The body of a handbrake's master cylinder, 1,500 a year, joins pressure bore, reservoir and outlet, and holds glycol fluid at 16 MPa. Behind its mounting face, an 18.95 mm piston faces a flat valve seat at 88 mm, where a 5.8 mm steel knob closes the feed port. Two M6 screws, 57.2 mm apart, hold it against 4,570 N. In front, a 23.6 x 4 mm stop washer has its rear face at 14 mm, held by a DIN 472 24 x 1.2 circlip, and a boot grips a 31 mm nose with a 28 mm groove from 7 to 11 mm. The reservoir's M42 x 1.5 cap centres 78.5 mm behind the face, its rim 69 mm above the bore axis. The M12 x 1 outlet's axis meets the bore axis at 62 mm, leaning 35° forward from vertical, with its sealing face 24.5 mm out; its fitting has a 14 mm neck.

One casting avoids a joint between reservoir and cylinder. I use A356 in a gravity die, heat treated to T6 by the foundry. The die parts along the bore's upright middle plane, with 2° of draft, and a core shapes the reservoir. Fitting faces get 1 mm of stock. The nose's front end and the reservoir's rim lie square to the parting plane, and even stock would leave them without draft. Both therefore have the 2° added on top of their stock, which makes 0.6 mm and 0.8 mm more at the middle plane; machining takes it off.

The bore is 19.05 mm, reamed and honed, in a 28 mm barrel. The stress at its inner wall is 16 × (28² + 19.05²)/(28² − 19.05²) = 44 MPa. The flange ears are 11 mm thick and joined by a rib, because the screws pull at the ears while the load comes in at the middle.

A 3 mm feed runs down from the reservoir and along the axis to the seat, where its mouth opens to 3.6 mm, well inside the knob. The outlet is relieved to 14.5 mm for the fitting's neck.

The outlet meets the bore at a sharp edge. I expect slight local yielding there at the first full pressure, so a proof test has to confirm it.

CAD program (CadQuery, mm):

```python
"""Body."""

from math import asin, cos, radians, sin, tan
import cadquery as cq

FLANGE_PITCH = 57.2
FLANGE_HOLES = [(0, -FLANGE_PITCH / 2), (0, FLANGE_PITCH / 2)]
BARREL_D, BARREL_L, SPIGOT_D, SPIGOT_L = 28, 101, 31, 22
FLANGE_W, FLANGE_T, FLANGE_R, EAR_D, EAR_T, EAR_HOLE, PAD_Z = 39, 6, 3, 21, 11, 6.6, 21
TANK_X, TANK_D, TANK_FOOT, BEAD_Z, BEAD_D = 78.5, 43, 9, 50, 45.5
NECK_D = 42
NECK_Z = 52
RIM_Z = 69
TANK_BORE, TANK_FLOOR = 35.5, 14
OUTLET_X, OUTLET_ANGLE, BOSS_D, BOSS_L = 62, 35, 20, 24.5
PORT_D, PORT_PITCH, PORT_TAP, PORT_DRILL = 12, 1, 13, 18  # M12 x 1
PORT_RELIEF = (14.5, 1.5)  # takes the adapter's neck and the end of its thread as the sealing washer is crushed
BORE = 19.05
BORE_DRILL = 18.7
BORE_END = 88
REAM_SHORT = 1
MOUTH_D, RING_T, RING_GROOVE = 24, 1.2, (25.2, 1.3)  # DIN 472 24 x 1.2
STOP_X, STOP_T, STOP_PLAY, LEAD_IN = -14, 4, 0.5, 1  # the play lets the circlip in
MOUTH_X, RING_X = STOP_X + STOP_PLAY, STOP_X - STOP_T - RING_T
BOOT_GROOVE_X, BOOT_GROOVE_W, BOOT_GROOVE_D = -11, 4, 28
FEED_D, FEED_MOUTH, FEED_X = 3, 3.6, 91.5
STOCK, DRAFT, BLEND = 1, 2, 2
OUTLET = cq.Location((OUTLET_X, 0, 0), (0, -OUTLET_ANGLE, 0))
X_AXIS = ((0, 0, 0), (1, 0, 0))  # in the workplane's own coordinates
Y_AXIS = ((0, 0, 0), (0, 1, 0))


def outline(*corners):
    """A polygon; a third number is that corner's radius."""
    wire = cq.Wire.makePolygon([cq.Vector(x, y, 0) for x, y, *_ in corners], close=True)
    for x, y, *radius in corners:
        if radius:
            corner = min(wire.Vertices(), key=lambda v: (v.Center() - cq.Vector(x, y, 0)).Length)
            wire = wire.fillet2D(radius[0], [corner])
    return cq.Sketch().face(wire)


def mirrored(*corners):
    """The corners of one half, followed by those across the x axis."""
    return [*corners, *[(x, -y, *radius) for x, y, *radius in reversed(corners) if y]]


def point(d):
    """The length of a 118 degree drill's point."""
    return d / 2 / tan(radians(59))


def drilled(d, depth, tap_depth=0, tap=0):
    """A drilled hole down from z = 0, with its thread."""
    profile = outline((0, 0), (d / 2, 0), (d / 2, -depth), (0, -depth - point(d)))
    hole = cq.Workplane("XZ").placeSketch(profile).revolve(360, *Y_AXIS)
    if tap:
        hole = hole.union(cq.Workplane("XY").circle(tap / 2).extrude(-tap_depth))
    return hole


def blended(body, boss):
    """The body and a boss joined, with a fillet where their surfaces meet."""
    skins = [body.shells().val(), boss.shells().val()]

    def on_both(edge):
        middle = cq.Vertex.makeVertex(*edge.positionAt(0.5).toTuple())
        return all(skin.distance(middle) < 0.005 for skin in skins)

    return body.union(boss).edges().filter(on_both).fillet(BLEND)


def end_draft(r):
    """What is cut off above a round end of that radius, so that it slopes both ways from the parting plane."""
    rise = r * tan(radians(DRAFT))
    profile = outline((-2 * r, -rise), (0, rise), (2 * r, -rise), (2 * r, 2 * STOCK), (-2 * r, 2 * STOCK))
    return cq.Workplane("YZ", origin=(-2 * r, 0, 0)).placeSketch(profile).extrude(4 * r)


def body_casting():
    slope, r, tank = tan(radians(DRAFT)), BARREL_D / 2, TANK_D / 2
    # Flange: a lozenge, thickened into a rib between its ears
    ear, waist = EAR_D / 2, FLANGE_W / 2
    lean = asin((waist - ear) / (FLANGE_PITCH / 2))
    tip, side = waist / sin(lean), waist / cos(lean)
    lozenge = (
        cq.Workplane("YZ", origin=(-FLANGE_PITCH, 0, 0))
        .placeSketch(outline((0, tip, ear), (-side, 0, waist), (0, -tip, ear), (side, 0, waist)))
        .extrude(2 * FLANGE_PITCH)
    )
    back, wide = EAR_T + STOCK, waist + 1
    section = outline(*mirrored(
        (-STOCK - wide * slope, 0), (-STOCK, wide), (FLANGE_T, wide),
        (FLANGE_T + ear * slope, ear + 2, FLANGE_R + 0.5),
        (back, ear - 2, FLANGE_R + 0.5), (back + ear * slope, 0),
    ))
    casting = (
        lozenge.intersect(
            cq.Workplane("XY", origin=(0, 0, -FLANGE_PITCH)).placeSketch(section).extrude(2 * FLANGE_PITCH)
        )
        .edges()
        .filter(lambda e: e.Center().x > FLANGE_T and e.BoundingBox().ylen > 0.01)
        .fillet(FLANGE_R)
    )
    # Spigot and barrel
    spigot, start = SPIGOT_D / 2 + STOCK, -SPIGOT_L - 2 * STOCK  # long, like the neck, until the draft is cut
    profile = outline(
        (start, 0), (start, spigot), (2, spigot), (2, r),
        (BARREL_L + STOCK, r, 4), (BARREL_L + STOCK + r * slope, 0),
    )
    casting = blended(casting, cq.Workplane("XY").placeSketch(profile).revolve(360, *X_AXIS))
    # Reservoir with its bead and neck
    neck, bead = NECK_D / 2 + STOCK, BEAD_D / 2
    profile = outline(
        (0, TANK_FOOT - 3), (tank, TANK_FOOT, 6), (tank, BEAD_Z - 1.5), (bead, BEAD_Z - 1, 0.7),
        (bead, BEAD_Z + 1, 0.7), (neck, NECK_Z),
        (neck, RIM_Z + 2 * STOCK), (0, RIM_Z + 2 * STOCK),
    )
    casting = blended(
        casting, cq.Workplane("XZ", origin=(TANK_X, 0, 0)).placeSketch(profile).revolve(360, *Y_AXIS)
    )
    # Outlet boss
    profile = outline(
        (0, 0), (BOSS_D / 2, 0), (BOSS_D / 2, BOSS_L + STOCK), (0, BOSS_L + STOCK + BOSS_D / 2 * slope)
    )
    boss = cq.Workplane("XZ").placeSketch(profile).revolve(360, *Y_AXIS)
    casting = blended(casting, cq.Workplane(obj=boss.val().moved(OUTLET)))
    # Draft on the nose's front end and the reservoir's rim, over their stock
    for radius, end in (
        (spigot, cq.Location((-SPIGOT_L - STOCK, 0, 0), (0, -90, 0))),
        (neck, cq.Location((TANK_X, 0, RIM_Z + STOCK))),
    ):
        casting = casting.cut(cq.Workplane(obj=end_draft(radius).val().moved(end)))
    return casting


def tank_core():
    r, top = TANK_BORE / 2, RIM_Z + STOCK
    profile = outline(
        (0, TANK_FLOOR), (r - (top - TANK_FLOOR) * tan(radians(DRAFT / 2)), TANK_FLOOR, 2),
        (r + STOCK * tan(radians(DRAFT / 2)), top + STOCK), (0, top + STOCK),  # out through the rim's draft
    )
    return cq.Workplane("XZ", origin=(TANK_X, 0, 0)).placeSketch(profile).revolve(360, *Y_AXIS)


body = body_casting().cut(tank_core())

# Mounting face, and the spigot with the boot's groove
r, far = SPIGOT_D / 2, FLANGE_PITCH
groove_end = BOOT_GROOVE_X + BOOT_GROOVE_W
body = body.cut(
    cq.Workplane("XY")
    .polyline([
        (-far, 0), (-SPIGOT_L, 0), (-SPIGOT_L, r - 1), (1 - SPIGOT_L, r),
        (BOOT_GROOVE_X, r), (BOOT_GROOVE_X, BOOT_GROOVE_D / 2), (groove_end, BOOT_GROOVE_D / 2), (groove_end, r),
        (0, r), (0, far), (-far, far),
    ])
    .close()
    .revolve(360, *X_AXIS)
)

# Mouth, circlip groove and bore
mouth, r, reamed = MOUTH_D / 2, BORE / 2, BORE_END - REAM_SHORT
ring, ring_end = RING_GROOVE[0] / 2, RING_X + RING_GROOVE[1]
body = body.cut(
    cq.Workplane("XY")
    .polyline([
        (-SPIGOT_L, 0), (-SPIGOT_L, mouth),
        (RING_X, mouth), (RING_X, ring), (ring_end, ring), (ring_end, mouth),
        (MOUTH_X, mouth), (MOUTH_X, r + LEAD_IN * tan(radians(30))), (MOUTH_X + LEAD_IN, r),
        (reamed, r), (reamed, BORE_DRILL / 2), (BORE_END, BORE_DRILL / 2), (BORE_END, 0),
    ])
    .close()
    .revolve(360, *X_AXIS)
)

# Closed end, where the gate was
body = body.cut(
    cq.Workplane("YZ", origin=(BARREL_L, 0, 0)).rect(BARREL_D, BARREL_D).extrude(2 * STOCK)
)

# Ears
body = body.cut(
    cq.Workplane("YZ", origin=(EAR_T, 0, 0))
    .pushPoints([(0, side * (PAD_Z + EAR_D / 2)) for side in (-1, 1)])
    .rect(FLANGE_W, EAR_D)
    .extrude(2 * STOCK)
)
body = body.cut(cq.Workplane("YZ").pushPoints(FLANGE_HOLES).circle(EAR_HOLE / 2).extrude(EAR_T))

# Neck
r, top = NECK_D / 2, RIM_Z + 2 * STOCK
body = body.cut(
    cq.Workplane("XZ", origin=(TANK_X, 0, 0))
    .polyline([
        (0, RIM_Z), (r - 1, RIM_Z), (r, RIM_Z - 1), (r, NECK_Z + 1), (r + 1, NECK_Z), (r + 1, top), (0, top),
    ])
    .close()
    .revolve(360, *Y_AXIS)
)

# Outlet
port = (
    cq.Workplane("XY")
    .circle(BOSS_D / 2 + 0.1)
    .extrude(BOSS_D)
    .union(drilled(PORT_D - PORT_PITCH, PORT_DRILL, PORT_TAP, PORT_D))
    .union(drilled(*PORT_RELIEF))
)
body = body.cut(cq.Workplane(obj=port.val().moved(OUTLET * cq.Location((0, 0, BOSS_L)))))

# Feed from the reservoir to the valve's seat
body = body.cut(drilled(FEED_D, TANK_FLOOR + 1).translate((FEED_X, 0, TANK_FLOOR)))
body = body.cut(
    cq.Workplane("XY")
    .polyline([
        (BORE_END, 0), (BORE_END, FEED_MOUTH / 2), (BORE_END + (FEED_MOUTH - FEED_D) / 2, FEED_D / 2),
        (FEED_X, FEED_D / 2), (FEED_X + point(FEED_D), 0),
    ])
    .close()
    .revolve(360, *X_AXIS)
)

result = body
```
